This is the end plate of a busway joint pack: it parts the outermost pole from earth and hangs the pack on the sections. One per pack, 2,000 a year.

Sizes are from the bolt's axis. Outside lie two earth plates, 1.5 mm thick, 9.5 mm beyond the nearest copper, with top edges 75.5 mm up. Each has a notch 4 mm wide and 11 mm deep, 42 mm to the left or right, with a 7 mm deep hollow behind it. Inside is a 14 mm slot up to the next insulator. It holds two copper plates, 124 x 144 x 5 mm, and a 4 mm washer between them, all with 38.5 mm square holes that must be kept centred. The edge bevel of the nearer copper plate starts 3.5 mm from this part.

Blades and earth plates enter from below as the pack is lowered, and sometimes from the end, while the pack is raised by 11 mm; the slot must be covered on top. A 20 mm square tube passes through. The clamp is 38 kN, the copper reaches 95 °C at 1,000 V, and creepage must be 16 mm or more.

Glass-filled melamine resists tracking and keeps its stiffness at 95 °C under clamp. It is press-moulded, with at least 1 degree of draft and no undercuts.

The plate is 160 x 174 mm, which puts its rim 18 mm beyond the copper at the ends and 15 mm above and below. A 38 mm square collar carries the copper plates and washer. It is 13 mm long in the 14 mm slot, so it takes none of the clamp force. A hood 13.5 mm deep covers the slot on top; the bottom is open.

Outside, two keys hang in the notches. They are 3 mm wide and 5 mm high, so they pass through the earth plate into the hollow, and their round lower ends rest on the notch floors. The outer rim is bevelled, 5 mm deep, to lead the earth plates in. Inside, four ramps rise to 4 mm, above the start of the copper's bevel, so a blade that comes in from the end can't catch on the plate's edge.

The part in FreeCAD (millimetres):

```python
"""Rear insulator."""

"""Hood and collar bridge the slot before the plate, and stop short of the next plate.
The origin is on the bolt's axis; +Y is up and +Z points into the slot. Z = 0 is where the outer bevel starts, 5 inside the outer face."""

import math

import FreeCAD as App
import Part
from FreeCAD import Vector

HEIGHT = 160
SHEET, BEND_R = 1.5, 1.5
NOTCH_AT = 318
NOTCH_DEPTH = 11
PACK_NOTCH_AT = {-1: 313, 1: NOTCH_AT}  # at the pack's end the two differ, so that the ends can't be swapped
STRIP_H = 6
BAR_T = 4
FILM = 0.5
PITCH = 25
JOINT = 360  # station of the bolt
INSULATOR_L, INSULATOR_H, INSULATOR_R, END_T = 160, 174, 12, 9.5
DRAFT, BEVEL, BEVEL_ANGLE = 1.5, 5, 60
HOOD_T, HOOD_GAP, HOLE_DRAFT = 5, 1.5, 1
GUIDE_PITCH, GUIDE_L, GUIDE_W, GUIDE_H, GUIDE_TOP = 74, 17, 4, 4, 10
KEY_L, KEY_W, KEY_H = 13, 3, 5  # through a notch, into the hollow behind it
SPLICE_L = 124
SPLICE_T = 5
COLLAR, COLLAR_R = 38, 4  # 30 of creepage to the earth plate, over the collar's end and through the tube hole; IEC 61439 asks 16 at most for 1000 V
COLLAR_GAP, COLLAR_CHAMFER = 1, 0.8  # a collar takes none of the clamp, even with thin copper
TUBE_HOLE = 20.35
TUBE_R = 2
PLAY = 0.5
BAR_H = HEIGHT - 2 * (SHEET + STRIP_H + FILM)
WEB_H = HEIGHT - 2 * (2 * SHEET + BEND_R)
KEYS = (JOINT - PACK_NOTCH_AT[1], NOTCH_AT - JOINT)  # own end, next section
SLOT = BAR_T + 2 * SPLICE_T  # between two insulators

Z_AXIS = Vector(0, 0, 1)


def drafted(centres, radius, height, taper):
    """Drafted solid with a round corner about each centre, counterclockwise: four for a rectangle, two for a slot."""
    rise = Z_AXIS * height
    end_radius = radius - abs(height) * math.tan(math.radians(taper))
    parts = []
    for i, centre in enumerate(centres):
        corner = centres[(i + 1) % len(centres)]
        run = corner - centre
        outward = run.cross(Z_AXIS).normalize()
        profile = Part.Face(Part.makePolygon([
            centre,
            centre + outward * radius,
            centre + outward * end_radius + rise,
            centre + rise,
            centre,
        ]))
        parts.append(profile.extrude(run))
        parts.append(profile.translated(run).revolve(corner, Z_AXIS, 360 / len(centres)))
    if len(centres) > 2:
        parts.append(Part.Face(Part.makePolygon(centres + centres[:1])).extrude(rise))
    return parts[0].multiFuse(parts[1:]).removeSplitter().Solids[0]


def rounded_rect(length, width, radius, z, height, taper):
    x, y = length / 2 - radius, width / 2 - radius
    centres = [Vector(-x, -y, z), Vector(x, -y, z), Vector(x, y, z), Vector(-x, y, z)]
    return drafted(centres, radius, height, taper)


def rect(length, width, x, y, z):
    x1, x2 = x - length / 2, x + length / 2
    y1, y2 = y - width / 2, y + width / 2
    return Part.makePolygon([
        Vector(x1, y1, z), Vector(x2, y1, z), Vector(x2, y2, z), Vector(x1, y2, z), Vector(x1, y1, z),
    ])


def make_guides(z):
    """Four ramps that lead the blades over the edges of a splice plate."""
    start = SPLICE_L / 2 + PLAY
    base = rect(GUIDE_L, GUIDE_W + PLAY, start + GUIDE_L / 2, GUIDE_PITCH / 2, z)
    top = rect(GUIDE_TOP, GUIDE_W, start + (PLAY + GUIDE_TOP) / 2, GUIDE_PITCH / 2, z + GUIDE_H)
    guide = Part.makeLoft([base, top], True)
    pair = [guide, guide.mirror(Vector(0, 0, 0), Vector(0, 1, 0))]
    return pair + [g.mirror(Vector(0, 0, 0), Vector(1, 0, 0)) for g in pair]


thick = END_T - BEVEL
reach = SLOT - PLAY

insulator = rounded_rect(INSULATOR_L, INSULATOR_H, INSULATOR_R, 0, thick + reach, DRAFT)

hollow = rounded_rect(
    INSULATOR_L - 2 * HOOD_T, INSULATOR_H - 2 * HOOD_T, INSULATOR_R - HOOD_T, thick, reach, -DRAFT
)
hood_y = BAR_H / 2 + FILM + HOOD_GAP
below_hood = Part.Face(Part.makePolygon([
    Vector(-INSULATOR_L / 2, -INSULATOR_H, thick),
    Vector(-INSULATOR_L / 2, hood_y, thick),
    Vector(-INSULATOR_L / 2, hood_y + reach * math.tan(math.radians(DRAFT)), thick + reach),
    Vector(-INSULATOR_L / 2, -INSULATOR_H, thick + reach),
    Vector(-INSULATOR_L / 2, -INSULATOR_H, thick),
])).extrude(Vector(INSULATOR_L, 0, 0))
insulator = insulator.cut(hollow).cut(below_hood)

# leads the earth plate in
bevel = rounded_rect(INSULATOR_L, INSULATOR_H, INSULATOR_R, 0, -BEVEL, BEVEL_ANGLE)

# the pack hangs on these, and stands proud on a section that is the wrong way round
key_y = WEB_H / 2 - NOTCH_DEPTH + KEY_L / 2
key_run = (KEY_L - KEY_W) / 2
keys = [
    drafted([Vector(x, key_y - key_run, -BEVEL), Vector(x, key_y + key_run, -BEVEL)], KEY_W / 2, -KEY_H, DRAFT)
    for x in KEYS
]

collar = rounded_rect(COLLAR, COLLAR, COLLAR_R, thick, SLOT - COLLAR_GAP, DRAFT)
collar_end = max(collar.Faces, key=lambda f: f.CenterOfMass.z)
collar = collar.makeChamfer(COLLAR_CHAMFER, collar_end.Edges)

tube_hole = [
    rounded_rect(TUBE_HOLE, TUBE_HOLE, TUBE_R, 0, height, -HOLE_DRAFT)
    for height in (PITCH, -PITCH)
]

result = insulator.multiFuse([bevel, collar] + keys + make_guides(thick))
for half in tube_hole:
    result = result.cut(half)
result = result.removeSplitter()
Part.show(result)
```
